A thin plastic shell surrounds the lower body of a robot; this part holds the upper part of its rear half to the frame.
- Frame: two upright 25 mm square tubes, centres 150 mm apart. Each has an M4 thread in its rear face at the height of this part.
- Shell: its inner face lies about 125 mm behind the tubes' rear faces. It is curved and leans in by some 6 degrees toward the top.
- The shell may not be screwed through. It has a 9 mm hole opposite each thread, through which a technician must reach the screws.
- Shells vary a little from one to the next, so the joint to the shell must take that up.
- Load: a visitor leans on the shell with 80 N, at worst over one fixing.
- 100 a year.

Each screw sits 125 mm deep behind a 9 mm hole, so the part is built round two tubes that guide screw and driver. These posts are 20 mm across with a 14 mm bore, and end on a 5 mm floor with a 4.5 mm hole for the M4 screw. Its 7.6 mm head passes the shell's hole.

At the shell each post spreads into a pad of 50 × 28 mm, about 4.5 mm thick, whose face follows the skin. The pads are bonded in while the part is screwed to a mast, so that the adhesive takes up what the shell varies. For this the pads stand 1 mm off the nominal skin, and the adhesive is a gap-filling one. A sintered post of this length may itself come out some 0.4 mm long, so a gap of 0.1 mm would force a tight shell outward; 1 mm still leaves 0.6 mm for a shell that lies too far in. A bar 22 mm wide joins the posts at 150 mm centres, so they stay in line with the threads when the shell is off.

An 80 N push on one post gives 80 / 160 mm² = 0.5 MPa. Sintered PA12 suits the sloping pads and needs no tool; it stays unpainted because nobody sees it.

The model, in CadQuery:

```python
"""Skirt back upper rib.

The origin lies on the floor, midway between the tubes' centres; Y points to the rear and Z up.
The tubes' rear faces are at y = 12.5, and the threads at z = 500."""

import math
import cadquery as cq

# Rows: height, half width, front y, back y, y of the widest line,
# fullness (2 an ellipse, 5 nearly square), depth of the crease down the front.
SKIRT = ((230, 240, -176, 172, 0, 3.2, 26), (250, 234, -173, 168, 0, 3.2, 26), (272, 227, -170, 164, 0, 3.2, 25),
         (400, 213, -160, 153, 0, 3.3, 24), (505, 198, -150, 142, 0, 3.3, 22), (536, 193, -146, 138, 0, 3.3, 21),
         (547, 187, -140, 132, 0, 3.2, 20), (561, 175, -120, 116, 0, 2.9, 17), (573, 165, -103, 102, 0, 2.8, 15))
POINTS = 64  # round each section
SECTIONS = 30
CREASE = 30  # half width of the crease
DRAFT = 3  # degrees by which the sides lean in from the widest line


def running(steps):
    """Running totals of the steps, from 0."""
    run = [0]
    for step in steps:
        run.append(run[-1] + step)
    return run


def interval(run, s):
    """Index of the step in which s lies."""
    return sum(r <= s for r in run) - 1


def outline(row):
    """Points round one section, anticlockwise from the middle of the back."""
    z, half, front, back, widest, fullness, crease = row
    steps, quarters = POINTS // 4, []
    for depth in (back - widest, front - widest):
        fine, lean = [], math.tan(math.radians(DRAFT)) * abs(depth)
        for k in range(201):
            across, along = (abs(f(k * math.pi / 400)) ** (2 / fullness) for f in (math.sin, math.cos))
            fine.append(cq.Vector((half - lean * along) * across, widest + depth * along, z))
        run = running((b - a).Length for a, b in zip(fine, fine[1:]))
        quarter = []
        for k in range(steps):
            s = run[-1] * k / steps
            i = interval(run, s)
            quarter.append(fine[i] + (fine[i + 1] - fine[i]) * ((s - run[i]) / (run[i + 1] - run[i])))
        quarters.append(quarter + [fine[-1]])
    creased = [p + cq.Vector(0, crease * math.exp(-(p.x / CREASE) ** 2), 0) for p in quarters[1]]
    side = quarters[0] + creased[-2::-1]
    return [cq.Vector(-p.x, p.y, z) for p in side] + side[-2:0:-1]


def faired(rows):
    """The rows at gentle steps, on curves that pass through the given ones and never overshoot them."""
    steps = [math.hypot(b[0] - a[0], max(abs(v - u) for u, v in zip(a[1:4], b[1:4]))) ** 0.6 for a, b in zip(rows, rows[1:])]
    rates = [[(v - u) / h for u, v in zip(a, b)] for a, b, h in zip(rows, rows[1:], steps)]
    slopes = [rates[0], *([2 * p * q / (p + q) if p * q > 0 else 0 for p, q in zip(a, b)] for a, b in zip(rates, rates[1:])), rates[-1]]
    run, out = running(steps), []
    for i in range(SECTIONS - 1):
        s = i * run[-1] / (SECTIONS - 1)
        k = interval(run, s)
        t, h = (s - run[k]) / steps[k], steps[k]
        out.append([(1 + 2 * t) * (1 - t) ** 2 * a + t * (1 - t) ** 2 * h * p + t * t * (3 - 2 * t) * b + t * t * (t - 1) * h * q
                    for a, b, p, q in zip(rows[k], rows[k + 1], slopes[k], slopes[k + 1])])
    return [*out, rows[-1]]


def body(rows, inset):
    """The room that lies inset within the sculpted body; it runs past both ends."""
    grid = [outline(row) for row in faired(rows)]
    ends = {0: rows[0][0] - 1, len(grid) - 1: rows[-1][0] + 1}
    wires = []
    for i, ring in enumerate(grid):
        points = []
        for k, point in enumerate(ring):
            rise = grid[min(i + 1, len(grid) - 1)][k] - grid[max(i - 1, 0)][k]
            point = point - (ring[(k + 1) % len(ring)] - ring[k - 1]).cross(rise).normalized() * inset
            points.append(point + rise * ((ends[i] - point.z) / rise.z) if i in ends else point)
        edge = cq.Edge.makeSpline(points, periodic=True, parameters=list(range(len(points) + 1)))
        wires.append(cq.Wire.assembleEdges([edge]))
    return cq.Workplane(obj=cq.Solid.makeLoft(wires))


CLEARANCE = 4.5  # M4, ISO 273 medium
GLUE_LINE = 1  # gap-filling adhesive, for what shell and posts vary
MAST_X = 75
TUBE = 25
SHELL_T = 3
RIB_T, RIB_BAR, RIB_POST, RIB_WALL, RIB_PAD, RIB_PAD_T = 5, 22, 20, 3, (50, 28), 5.5  # the last with the glue line

z = 500
posts = [(MAST_X, 0), (-MAST_X, 0)]
seat = cq.Workplane("XZ", origin=(0, TUBE / 2, z))

# Pad that follows the inside of the shell
pad = (
    cq.Workplane("XZ", origin=(MAST_X, 0, z))
    .rect(*RIB_PAD)
    .extrude(-200)
    .edges("|Y")
    .fillet(5)
    .cut(body(SKIRT, SHELL_T + RIB_PAD_T))
)

# Hollow post, trimmed with the pad to the shell
post = seat.pushPoints(posts[:1]).circle(RIB_POST / 2).extrude(-200)
bore = seat.workplane(offset=-RIB_T).pushPoints(posts[:1]).circle(RIB_POST / 2 - RIB_WALL).extrude(-220)
side = pad.union(post).cut(bore).intersect(body(SKIRT, SHELL_T + GLUE_LINE))

# Bar across the tubes, with the screw holes
bar = seat.slot2D(2 * MAST_X + RIB_BAR, RIB_BAR).extrude(-RIB_T)
screws = seat.pushPoints(posts).circle(CLEARANCE / 2).extrude(-RIB_T)

result = bar.union(side).union(side.mirror("YZ")).cut(screws)
```
